- Keeps a hand control in place on a 20° slope, so that it can be read there or lifted out.
- The control is 104 wide, 176 long and 42 thick. Datum: the middle of its back, y toward its upper end.
- Its back holds two 12 mm magnets at y = -45 and +30.
- Its lead leaves the back at (37, 64) through a relief 11.6 across.
- Its screen's frame ends at y = -73. Bumpers, 1.5 proud, cover its corners from 42 mm off the middle outward.
- The tray rests on two upright steel sheets, 66 apart outside.
- The control weighs about half a kilogram and is pressed with up to 50 N.
- Needed: 100 a year, for indoor use.

The magnets need steel, so the tray is 1.5 mm DC01, laser cut, folded, welded to its supports and powder-coated.

Magnets alone could let the control creep down the slope. The lower end is therefore folded up and back over, to form hooks with 42.4 mm inside for the 42 mm case. They reach 12 mm over its face and end at y = -76, clear of the screen's frame. The hooks are folded before the wall, while a tool can still reach them.

At 80 mm wide, the tray passes between the corner bumpers and overhangs its supports by 7 mm a side. The floor stops at y = 56, short of the lead's relief, which starts at 58, and still covers both magnets.

A 36 mm gap divides the upturned end into two hooks, 22 mm wide, with tips rounded to 7 mm for fingers.

The part in FreeCAD (millimetres):

```python
"""Pendant tray. Here x runs toward the control's lower end (the brief's -y) and y across it (the brief's x); z = 0 is the floor's underside, 1.5 below the control's back."""

import FreeCAD as App
import Part
from FreeCAD import Vector
from math import cos, radians, sin

PENDANT = (104, 176, 42)
TRAY_T = 1.5
TRAY_W = 80


def stations(thickness, steps):
    """(x, z, heading) of a folded sheet's underside after each step: a length, or (angle, inner radius)."""
    found = [(0, 0, 0)]
    for step in steps:
        x, z, a = found[-1]
        if isinstance(step, tuple):
            r, b = step[1] + thickness if step[0] > 0 else -step[1], a + radians(step[0])
            found.append((x + r * (sin(b) - sin(a)), z - r * (cos(b) - cos(a)), b))
        else:
            found.append((x + step * cos(a), z + step * sin(a), a))
    return found


def folded(fold, width):
    """A strip across y. A fold is (thickness, steps toward +x, steps toward -x)."""
    t = fold[0]
    edges = []
    for side, steps, lifts in ((1, fold[1], (0, t)), (-1, fold[2], (t, 0))):
        spots = stations(t, steps)
        skin = lambda s, lift: Vector(side * (s[0] - lift * sin(s[2])), -width / 2, s[1] + lift * cos(s[2]))
        rows = []
        for lift in lifts:
            row = []
            for k, step in enumerate(steps):
                start, end = skin(spots[k], lift), skin(spots[k + 1], lift)
                if isinstance(step, tuple):
                    half = stations(t, [*steps[:k], (step[0] / 2, step[1])])[-1]
                    row.append(Part.Arc(start, skin(half, lift), end).toShape())
                else:
                    row.append(Part.LineSegment(start, end).toShape())
            rows.append(row)
        tip = Part.LineSegment(skin(spots[-1], lifts[0]), skin(spots[-1], lifts[1])).toShape()
        edges += [*rows[0], tip, *reversed(rows[1])]  # out along one skin, back along the other
    return Part.Face(Part.Wire(edges)).extrude(Vector(0, width, 0)).removeSplitter()


TRAY = (TRAY_T, [PENDANT[1] / 2 - 1.9, (90, 2), PENDANT[2] - 3.6, (90, 2), 10], [56])

part = folded(TRAY, TRAY_W)

# the gap between the two hooks
r = 36 / 2
bottom = 52 - 72 / 2
a, b = Vector(60, -r, 52), Vector(60, -r, bottom + r)
c, d = Vector(60, r, bottom + r), Vector(60, r, 52)
gap = Part.Wire([
    Part.LineSegment(a, b).toShape(),
    Part.Arc(b, Vector(60, 0, bottom), c).toShape(),
    Part.LineSegment(c, d).toShape(),
    Part.LineSegment(d, a).toShape(),
])
part = part.cut(Part.Face(gap).extrude(Vector(40, 0, 0))).removeSplitter()

# tips of the hooks
tips = [
    e for e in part.Edges
    if e.CenterOfMass.z > PENDANT[2] and e.BoundBox.XLength < 0.01 and e.BoundBox.YLength < 0.01
]
result = part.makeFillet(7, tips)
Part.show(result)
```
